- Front of a vacuum gauge unit in a 19-inch rack, 482.6 wide. No shelf lies under the unit: this panel carries it.
- u from the middle, v from the lower edge. Neighbouring panels end at v = -0.5 and 88.
- Rack strips: M6 threads at u = ±232.5; their heights are free.
- The case behind weighs 34 N, centred 130 back. Its front lip, up to v = 28, is held at u = -170, 0, 170, v = 19; two side brackets at (±215, 60).
- Circuit board, 376 x 44, centred at (-10, 52), parallel to the panel. It bears two readouts, 77 x 23, at u = -56 and 51, and twelve keys with 9 mm caps at u = -178, -154, -130, 110, 134, 158, v = 41 and 63. Users press the keys by finger.
- Rocker switch, cut-out 13 x 19.2, at (192, 40).
- 24 V, indoors, 40 a year.

The case hangs out behind the panel with 34 N x 0.13 m = 4.4 N m. I put the rack screws 10 from the upper and lower edges, 67.5 apart, so each row takes about 65 N. At 26 from the edges they would be 35.5 apart and take 124 N. The case's own fixings are 41 apart in height, which makes 107 N, or 54 N on each side bracket. These sit 25 from the upper rack screws, so the load has a short way through the plate.

The panel is 3 mm 5052 aluminium, 87.5 high, laser cut and powder coated.

The board stands on five standoffs pressed into 4.2 holes at v = 52. Those at u = -192 and -116 flank the left keys, those at 96 and 172 the right ones, so a pressed key doesn't bend a free end of the board. The fifth stands between the readouts.

Windows of 78 x 24 and holes of 10 leave 0.5 round readouts and keys.

CAD program (CadQuery, mm):

```python
"""Gauge fascia."""

import cadquery as cq

BOTH = (-1, 1)
SLOT_Z = 195
SLOT_PITCH = 50
RACK_W = 482.6
RACK_HOLES = 465
FASCIA_T = 3
FASCIAS = {"blank": (160.5, 43), "power": (204, 194.5), "drive": (399, 176.5), "gauge": (576, 87.5), "operator": (664, 195.5)}  # lower edge, height
SCREW_INSET = {"blank": 21.5, "power": 26, "drive": 26, "gauge": 10, "operator": 26}
RACK_ROWS = {unit: sorted({SCREW_INSET[unit], h - SCREW_INSET[unit]}) for unit, (_, h) in FASCIAS.items()}
SHELF_BOLT = 14
CLINCH_HOLE = 4.2
SHELF_ZS = [SLOT_Z + k * SLOT_PITCH + SHELF_BOLT for k in (0, 4, 10)]
CASE_SCREW_Z = 13
CASES = {"power": (SHELF_ZS[0], 165, 480), "drive": (SHELF_ZS[1], 160, 300), "gauge": (582, 74, 240)}  # floor, height, depth
LIP_STUDS = (-170, 0, 170)
HANDLE_U = 215
HANDLE_PITCH = 96
HANDLE_V = {"power": 101, "drive": 86}
EAR_VS = {**{unit: v + HANDLE_PITCH / 2 for unit, v in HANDLE_V.items()}, "gauge": 60}  # under the handles' upper screws, or on studs
READOUT_US, READOUT, GAUGE_V = (-56, 51), (77, 23), 52
KEY_SPOTS = [(u, GAUGE_V + 11 * s) for u in (-178, -154, -130, 110, 134, 158) for s in BOTH]
GAUGE_POSTS = (-192, -116, -3, 96, 172)
GAUGE_ROCKER_AT = (192, 40)
SMALL_ROCKER_CUT = (13, 19.2)
FASCIA_EARTHS = {"power": (140, 62), "drive": (160, 100)}


def corners(wide, deep, z=0):
    return [(a * wide / 2, b * deep / 2, z) for a in BOTH for b in BOTH]


def fascia(unit, rounds=(), windows=()):
    low, high = FASCIAS[unit]
    rounds = [*rounds, *[(s * RACK_HOLES / 2, v, 7) for s in BOTH for v in RACK_ROWS[unit]]]
    if unit in CASES:
        rounds += [(u, CASES[unit][0] + CASE_SCREW_Z - low, 3) for u in LIP_STUDS]
    if unit in FASCIA_EARTHS:
        rounds += [(*FASCIA_EARTHS[unit], 5)]
    if unit in HANDLE_V:
        rounds += [(u, HANDLE_V[unit] + v, 4.5) for u, v, _ in corners(2 * HANDLE_U, HANDLE_PITCH)]
    panel = (
        cq.Workplane("XY")
        .workplane(offset=-FASCIA_T)
        .box(RACK_W, high, FASCIA_T, centered=(True, False, False))
        .edges("|Z")
        .fillet(1.5)
    )
    openings = cq.Workplane("XY")
    for u, v, d in rounds:
        openings = openings.moveTo(u, v).circle(d / 2)
    for centre, size in windows:
        openings = openings.moveTo(*centre).rect(*size)
    return panel.cut(openings.extrude(-FASCIA_T))


windows = [((u, GAUGE_V), (READOUT[0] + 1, READOUT[1] + 1)) for u in READOUT_US]
rounds = [(u, v, 10) for u, v in KEY_SPOTS] + [(u, GAUGE_V, CLINCH_HOLE) for u in GAUGE_POSTS] + [(s * HANDLE_U, EAR_VS["gauge"], 4) for s in BOTH]

result = fascia("gauge", rounds, [*windows, (GAUGE_ROCKER_AT, SMALL_ROCKER_CUT)])
```
